Carries a servo motor on its machine and holds the front bearing. Datum: machine face, z = 0, rearward positive; angles counter-clockwise from the right, seen from behind.
- Machine: 130 square face, pilot 110 h7 standing 5 forward, four 9 mm holes on a 145 circle at 45 degrees. M8 socket heads, 13 across, sit behind.
- Stator stack: octagon, 128 across flats, front face at z = 42. Two 4 mm dowels on a 129 circle at 22.5 and 202.5 degrees, 8 deep.
- Four M5 bolts on the same circle, from 67.5 degrees, pull 5 kN each. Heads: 8.5 across, 5 high, below the machine face.
- Coil ends: radius 57, from z = 16. Rotor: from z = 31.
- Bearing 52 x 15 at z = 8 to 23, 920 N across, held both ways; it enters from the front.
- Seal 78 x 7, rear face at z = 2.5.
- M8 eyebolt on top, 15 kg.
- Coolant splash; 10,000 a year.

The shape is a flange, a hollow body and a bearing hub in one piece, so at 10,000 a year I die-cast it in A380. Bearing and stack must share one axis, so flange face, pilot, seal seat and bearing seat are turned in one chucking. From the pilot, the bearing seat is held within 0.02 mm and the dowel holes within 0.03.

The bearing enters through the larger seal seat, stops on a shoulder at z = 23 and is kept there by a snap ring in a 55 mm groove. Eight 3 mm ribs tie the hub to the outer wall.

The body is an octagon of about 129 mm at the flange, which leaves 1.5 mm beside the M8 heads. The tie bolts' seats are 6.5 deep, so their heads lie 1.5 mm below the machine face. Pockets in the flange's back even out the casting. The eyebolt gets a 21 mm flat and 15.5 mm of thread in a boss of its own, on top of the body at z = 24. Sunk into the flange at z = 6.5, its collar, 20 mm across, would stand 3.5 mm in front of the machine face and hold the flange off the machine. Sunk in at z = 10, the thread would come within 2 mm of the coil ends, which leaves no room for a wall and a gap. So the boss lifts the flat to 82 mm above the shaft's axis. The hole then ends 3 mm above the coil ends' room, and the eye, 36 mm across, stays 6 mm behind the machine face whichever way it points. The boss stands 17 mm above the flange, lower than the motor's receptacles, and the slide that cores its hole shapes it too. The eyebolt can stay in while the motor is mounted. But the motor hangs from it tail down, so the mounting instructions must say: hold the motor level with a sling round the stack.

CAD program (CadQuery, mm):

```python
"""Front bracket."""

from math import cos, radians, sin, tan
import cadquery as cq

FLANGE, FLANGE_CORNERS, FLANGE_T = 130, 165, 10
FLANGE_CHAMFER, FLANGE_ROUND = 1.2, 2.5
PILOT_D, PILOT_H = 110, 5
MOUNT_CIRCLE, MOUNT_D = 145, 9
EYE_D, EYE_Z, EYE_SEAT_D, EYE_SEAT_Y = 8, 24, 21, 82  # M8 and a flat for the collar of a DIN 580 eyebolt, whose eye stays behind the machine face
EYE_THREAD, EYE_DEPTH = 15.5, 17.5
STOCK = 0.5  # on the machined faces of the castings
LEAD_IN = 0.5
BODY, BODY_CORNER = 128, 3
STACK_FRONT = 42
BODY_DRAFT, OUTER_DRAFT, CORE_DRAFT = 0.8, 1.5, 2
COIL_ROOM_D, ROOM_DRAFT = 121, 1
CORNER_CIRCLE = 129  # tie bolts and dowels stand in the octagon's corners
TIE_ANGLE, DOWEL_ANGLE = 67.5, 22.5
TIE_HOLE = 5.5
TIE_SEAT_D = 9
TIE_SEAT_Z = 6.5
DOWEL_D = 4
DOWEL_DEPTH = 8
SEAL_D = 78
SEAL_W = 7
SEAL_SEAT_Z = 2.5
FRONT_BEARING, FRONT_BEARING_Z = (25, 52, 15), 8  # 6205
FRONT_SHOULDER_Z = FRONT_BEARING_Z + FRONT_BEARING[2]
FRONT_HUB_D, FRONT_HUB_BORE, FRONT_HUB_END = 62, 46, 27
FRONT_WALL, RIBS, RIB_W, RIB_TOP = 5, 8, 3, 13
POCKET_DEPTH, POCKET_RIM, MOUNT_SEAT_D, FLUTE_R, FLUTE_DEPTH = 6, 3, 17, 9, 0.8
FRONT_BORE_RING = (55, 2, 2.15, 4.7, 6.7)  # DIN 472 52 x 2: groove diameter, thickness, groove width, ring width, depth of the lugs
TAP_DRILL = {3: 2.5, 4: 3.3, 5: 4.2, 8: 6.8}
DRILL_POINT = 140


def slope(degrees):
    return tan(radians(degrees))


def polar(radius, degrees):
    return radius * cos(radians(degrees)), radius * sin(radians(degrees))


def ring_of(circle, start, count=4):
    """Evenly spaced places on a circle of that diameter."""
    return [polar(circle / 2, start + 360 / count * k) for k in range(count)]


def outline(*corners):
    """A polygon from (x, y) corners; a third number rounds that corner."""
    points = [c[:2] for c in corners]
    sketch = cq.Sketch().polygon(points + points[:1])
    for x, y, radius in (c for c in corners if len(c) == 3):
        sketch = sketch.vertices(cq.selectors.NearestToPointSelector((x, y, 0))).fillet(radius).reset()
    return sketch


def turned(*corners):
    """A half section from (radius, z) corners, revolved about Z."""
    return cq.Workplane("XZ").placeSketch(outline(*corners)).revolve(360, (0, 0, 0), (0, 1, 0))


def pegs(places, z, d, height, taper=0):
    """Round pegs from the level z, up or down."""
    return cq.Workplane("XY", origin=(0, 0, z)).pushPoints(places).circle(d / 2).extrude(height, taper=taper)


def cones(places, z, bottom, top, height):
    cone = cq.Solid.makeCone(bottom, top, height)
    return cq.Workplane("XY", origin=(0, 0, z)).pushPoints(places).eachpoint(lambda loc: cone.moved(loc), True)


def along_eye(tool, y):
    """Turns a tool's Z to the eyebolt's axis, with its origin at y."""
    return tool.rotate((0, 0, 0), (1, 0, 0), -90).translate((0, y, EYE_Z))


def octagon(flats, corner=BODY_CORNER):
    return outline(*((x, y, corner) for x, y in ring_of(flats / cos(radians(22.5)), 22.5, 8)))


def blind_hole(d, depth, thread=0, thread_depth=0):
    """A drilled hole down from z = 0, with its point and its thread, which is drawn plain."""
    mouth = [(thread / 2, 0), (thread / 2, -thread_depth), (d / 2, -thread_depth)] if thread else [(d / 2, 0)]
    return turned((0, 0), *mouth, (d / 2, -depth), (0, -depth - d / 2 / slope(DRILL_POINT / 2)))


def tapped_hole(d, thread_depth, depth):
    return blind_hole(TAP_DRILL[d], depth, d, thread_depth)


def dowel_hole():
    return blind_hole(DOWEL_D, DOWEL_DEPTH + 1)


def eye_boss():
    """It holds the eyebolt's thread above the coil room; the slide with the hole's pin shapes it."""
    top, height = EYE_SEAT_D / 2, EYE_SEAT_Y + STOCK - BODY / 2
    root = top + height * slope(OUTER_DRAFT)
    return turned((0, -1), (root + 2.5, -1), (root + 2.5, 0), (root, 0, 2), (top, height), (0, height))


def eye_core():
    """The pin that cores the eyebolt's hole."""
    return (
        cq.Workplane("XZ", origin=(0, EYE_SEAT_Y + STOCK, EYE_Z))
        .circle(TAP_DRILL[EYE_D] / 2 - 0.2)
        .extrude(EYE_DEPTH, taper=CORE_DRAFT)
    )


def front_rib(foot):
    """From the bearing's hub to the wall, along X"""
    crest = RIB_W / 2
    root = crest + (RIB_TOP - foot) * slope(CORE_DRAFT)
    return (
        cq.Workplane("YZ", origin=(FRONT_HUB_D / 2 - 1, 0, 0))
        .placeSketch(outline((-root, foot), (root, foot), (crest, RIB_TOP, 1.2), (-crest, RIB_TOP, 1.2)))
        .extrude((COIL_ROOM_D - FRONT_HUB_D) / 2 + 2)
    )


def flange_pockets(body):
    """They even out the wall in the flange's back, on either side of each mounting screw's seat"""
    corners = (
        cq.Sketch()
        .rect(FLANGE - 2 * POCKET_RIM, FLANGE - 2 * POCKET_RIM)
        .circle(FLANGE_CORNERS / 2 - POCKET_RIM, mode="i")
        .rect(body + 0.2, body + 0.2, angle=45, mode="s")  # the octagon's slanting flats
        .push(ring_of(MOUNT_CIRCLE, 45))
        .circle(MOUNT_SEAT_D / 2, mode="s")
        .reset()
        .clean()
    )
    return (
        cq.Workplane("XY")
        .newObject([face.fillet2D(1, face.Vertices()) for face in corners])
        .extrude(POCKET_DEPTH, taper=CORE_DRAFT)
        .faces(">Z").edges().fillet(0.6)
    )


def cast_front_bracket():
    """The die casting, parted behind the flange's chamfer."""
    room = COIL_ROOM_D / 2
    pilot, seal, bearing, hub = PILOT_D / 2, SEAL_D / 2, FRONT_BEARING[1] / 2, FRONT_HUB_D / 2
    draft, end, face = slope(CORE_DRAFT), STACK_FRONT + STOCK, -PILOT_H - STOCK
    floor, web, hub_foot = FRONT_WALL - PILOT_H, FRONT_WALL - 1, SEAL_SEAT_Z + FRONT_WALL

    plate = (
        cq.Sketch()
        .rect(FLANGE, FLANGE)
        .circle(FLANGE_CORNERS / 2, mode="i")
        .vertices().fillet(BODY_CORNER)
        .reset()
    )
    parting = (0, 0, FLANGE_CHAMFER)
    bracket = (
        cq.Workplane("XY", origin=parting)
        .placeSketch(plate)
        .extrude(FLANGE_T - FLANGE_CHAMFER, taper=OUTER_DRAFT)
        .faces(">Z").edges().fillet(FLANGE_ROUND)
    )
    bracket = bracket.union(
        cq.Workplane("XY", origin=parting).placeSketch(plate).extrude(-FLANGE_CHAMFER - STOCK, taper=45)
    )
    # The chamfer stops at the tie bolts, so that their seats keep a wall.
    bracket = bracket.union(
        pegs(ring_of(CORNER_CIRCLE, TIE_ANGLE), FLANGE_CHAMFER, TIE_SEAT_D + 2 * 0.85, -FLANGE_CHAMFER - STOCK, CORE_DRAFT)
    )
    bracket = bracket.union(
        turned((0, face), (pilot + STOCK, face), (pilot + STOCK + PILOT_H * draft, -STOCK, 0.8), (pilot + 3, -STOCK),
               (pilot + 3, 0), (0, 0))
    )
    root = FLANGE_T / 2
    foot = BODY + 2 * (STACK_FRONT - root) * slope(BODY_DRAFT)
    bracket = bracket.union(
        cq.Workplane("XY", origin=(0, 0, root)).placeSketch(octagon(foot)).extrude(end - root, taper=BODY_DRAFT)
    )
    bracket = bracket.cut(flange_pockets(foot).rotate((0, 0, 0), (1, 0, 0), 180).translate((0, 0, FLANGE_T)))
    # Room for the coil ends, cored to an even wall round the pilot and the seal
    bracket = bracket.cut(
        turned((room, end), (room - (end - web) * slope(ROOM_DRAFT), web, 1), (pilot - FRONT_WALL + 1, web, 1.5),
               (pilot - FRONT_WALL + 0.5, floor, 1.5), (seal + FRONT_WALL - 0.5, floor, 1.5), (seal + FRONT_WALL - 1, hub_foot, 2),
               (hub + 1, hub_foot, 2), (hub, FRONT_HUB_END, 2), (0, FRONT_HUB_END), (0, end))
    )
    # Flutes thin the corners that hold no tie bolt
    bracket = bracket.cut(
        cones(ring_of(2 * (room + FLUTE_DEPTH - FLUTE_R), DOWEL_ANGLE), web + 0.5,
              FLUTE_R - (end - web) * slope(BODY_DRAFT), FLUTE_R, end - web)
    )
    # Ribs, rounded where they meet the casting
    rib = front_rib(floor - 0.2)
    ribs = cq.Workplane("XY").newObject(
        [rib.rotate((0, 0, 0), (0, 0, 1), 360 / RIBS * k).val() for k in range(RIBS)]
    )
    old_edges = cq.Compound.makeCompound(bracket.edges().vals() + ribs.edges().vals())
    bracket = (
        bracket.union(ribs)
        .edges()
        .filter(lambda e: old_edges.distance(cq.Vertex.makeVertex(*e.positionAt(0.5).toTuple())) > 1e-3)
        .fillet(0.8)
    )
    # The eyebolt's boss
    bracket = bracket.union(along_eye(eye_boss(), BODY / 2))
    # Bosses behind the tie bolts' seats
    bracket = bracket.union(
        pegs(ring_of(CORNER_CIRCLE - TIE_SEAT_D / 2, TIE_ANGLE), web - 0.2, TIE_SEAT_D, FLANGE_T - web - 1, CORE_DRAFT)
    )
    # Cored seats and mounting holes
    bracket = bracket.cut(
        turned((0, face), (seal - STOCK, face), (seal - STOCK - SEAL_W * draft, SEAL_SEAT_Z - STOCK, 0.8), (bearing - 0.3, SEAL_SEAT_Z - STOCK),
               (bearing - 0.9, FRONT_SHOULDER_Z - STOCK, 0.8), (FRONT_HUB_BORE / 2, FRONT_SHOULDER_Z - STOCK),
               (FRONT_HUB_BORE / 2 - 0.2, FRONT_HUB_END), (0, FRONT_HUB_END))
    )
    bracket = bracket.cut(
        cones(ring_of(MOUNT_CIRCLE, 45), -STOCK, MOUNT_D / 2 - 0.8, MOUNT_D / 2 - 0.3, FLANGE_T + STOCK)
    )
    bracket = bracket.cut(
        pegs(ring_of(CORNER_CIRCLE, TIE_ANGLE), -STOCK, TIE_SEAT_D - 4 * STOCK, TIE_SEAT_Z, CORE_DRAFT)
    )
    return bracket.cut(eye_core())


def front_bore():
    """(radius, z) along the turned bore: seal seat, H7 bearing seat."""
    seal, bearing = SEAL_D / 2, FRONT_BEARING[1] / 2
    return [(seal + LEAD_IN, -PILOT_H), (seal, LEAD_IN - PILOT_H), (seal, SEAL_SEAT_Z), (bearing + LEAD_IN, SEAL_SEAT_Z),
            (bearing, SEAL_SEAT_Z + LEAD_IN), (bearing, FRONT_SHOULDER_Z)]


pilot, groove, _, groove_w = PILOT_D / 2, *FRONT_BORE_RING[:3]
bracket = cast_front_bracket().intersect(
    turned((0, -PILOT_H), (pilot - LEAD_IN, -PILOT_H), (pilot, LEAD_IN - PILOT_H), (pilot, 0), (FLANGE, 0), (FLANGE, STACK_FRONT), (0, STACK_FRONT))
)
bracket = bracket.cut(turned((0, -PILOT_H), *front_bore(), (0, FRONT_SHOULDER_Z)))
bracket = bracket.cut(pegs([(0, 0)], FRONT_BEARING_Z - groove_w, groove, groove_w))
bracket = bracket.cut(pegs(ring_of(MOUNT_CIRCLE, 45), -PILOT_H, MOUNT_D, PILOT_H + STACK_FRONT))
bracket = bracket.cut(pegs(ring_of(CORNER_CIRCLE, TIE_ANGLE), 0, TIE_HOLE, STACK_FRONT))
bracket = bracket.cut(pegs(ring_of(CORNER_CIRCLE, TIE_ANGLE), 0, TIE_SEAT_D, TIE_SEAT_Z))
for x, y in ring_of(CORNER_CIRCLE, DOWEL_ANGLE, 2):
    bracket = bracket.cut(dowel_hole().translate((x, y, STACK_FRONT)))
bracket = bracket.cut(along_eye(pegs([(0, 0)], 0, 2 * EYE_SEAT_D, 2 * STOCK), EYE_SEAT_Y))  # faces the whole boss
bracket = bracket.cut(along_eye(tapped_hole(EYE_D, EYE_THREAD, EYE_DEPTH), EYE_SEAT_Y))

result = bracket
```
